The pipe robot's nose needs a clear front. A camera and two lamps look out through it, and it takes the first knock at every weld and elbow, as well as drips.

Depths are from the nose's end face. The recess is 53.0 × 28.6 mm with 6.4 mm corners, and 2.6 mm deep. Its floor is a ledge round an opening of 48.6 × 25.0 mm, and carries a 1 mm seal of double-sided acrylic foam tape, which alone holds the front in. Two nubs, 3 mm wide, stand in from the short sides to 25.7 mm from the centre, 6 mm above the middle. Behind, a motor's hood comes up to 2.2 mm deep and the lens to 2.5 mm; neither may be touched.

The front should not stand proud of the end face. We make ten a year.

Knocks decide the material: polycarbonate sheet, which bends where glass or acrylic would crack. It is cut flat from clear sheet, so both faces keep their bought finish for the camera.

The recess leaves 1.6 mm above the seal. A 1.5 mm sheet puts the front 0.1 mm below the end face, where the nose's rim takes the scrapes. Its back is then 1.6 mm deep, 0.6 mm before the hood and 0.9 mm before the lens.

The outline is 52.6 × 28.2 mm, 0.2 mm smaller than the recess all round. It overlaps the opening by 2 mm at the sides, but 1.1 mm at the notches there, and by 1.6 mm above and below, which is the width the seal has to bond to.

Two notches, 3.6 mm wide, pass the nubs with 0.3 mm of play. As they sit above the middle, the window cannot go in upside down. Their inner corners are rounded to 0.5 mm, as from a sharp one a knock can start a crack even in polycarbonate; a 1 mm cutter does that. The rounding leaves 0.2 mm at the nubs' own corners, where a play of 0.2 mm would leave under 0.1 mm.

The part in build123d (millimetres):

```python
"""Window. Its back, on the seal, is z = 0 and its front faces +z; +y is up, and the origin is in the middle of the outline."""

from build123d import *

HALF_W = 28.5
WALL = 2
BAY_W = HALF_W - WALL
WINDOW_SIZE = (52.6, 28.2, 6.2)
WINDOW_T = 1.5
NUB_X, NUB_Z, NUB_W = 25.7, 6, 3  # two nubs key the window in the recess
NOTCH_PLAY, NOTCH_R = 0.3, 0.5  # round the nubs; the inner corners' radius, against cracks
X, Y, Z = Vector(1, 0, 0), Vector(0, 1, 0), Vector(0, 0, 1)


def outline(*corners):
    """A sketch through corners (u, v) or (u, v, radius)."""
    with BuildSketch(mode=Mode.PRIVATE) as sketch:
        with BuildLine():
            Polyline(*[c[:2] for c in corners], close=True)
        make_face()
        for u, v, radius in (c for c in corners if len(c) == 3):
            fillet(sketch.vertices().sort_by_distance((u, v, 0))[0], radius)
    return sketch.sketch


def panel(us, vs, radius=0):
    """A rectangle between two values of each axis."""
    return outline(*[(u, v, radius) if radius else (u, v) for u, v in ((us[0], vs[0]), (us[1], vs[0]), (us[1], vs[1]), (us[0], vs[1]))])


def centred(width, height, radius, less=0):
    return panel((less - width / 2, width / 2 - less), (less - height / 2, height / 2 - less), radius - less)


def slab(axis, sketch, span, mode=Mode.ADD):
    """Extrudes a sketch over a span of one axis. Its (u, v) are (y, z) for X, (x, z) for Y and (x, y) for Z."""
    plane = {"X": Plane.YZ.offset(span[0]), "Y": Plane.XZ.offset(-span[0]), "Z": Plane.XY.offset(span[0])}[axis]
    extrude(sketch.moved(plane.location), amount=span[1] - span[0], dir={"X": X, "Y": Y, "Z": Z}[axis], mode=mode)


def nubs(more=0, radius=0):
    """Both nubs in the recess, seen from its front, larger by more and with rounded corners. Their outer ends lie beyond the window's edge."""
    return [panel(sorted((side * (NUB_X - more), side * (BAY_W + 1))), (NUB_Z - NUB_W / 2 - more, NUB_Z + NUB_W / 2 + more), radius) for side in (-1, 1)]


def window_outline():
    return centred(*WINDOW_SIZE) - nubs(NOTCH_PLAY, NOTCH_R)


with BuildPart() as window:
    slab("Z", window_outline(), (0, WINDOW_T))

result = window.part
```
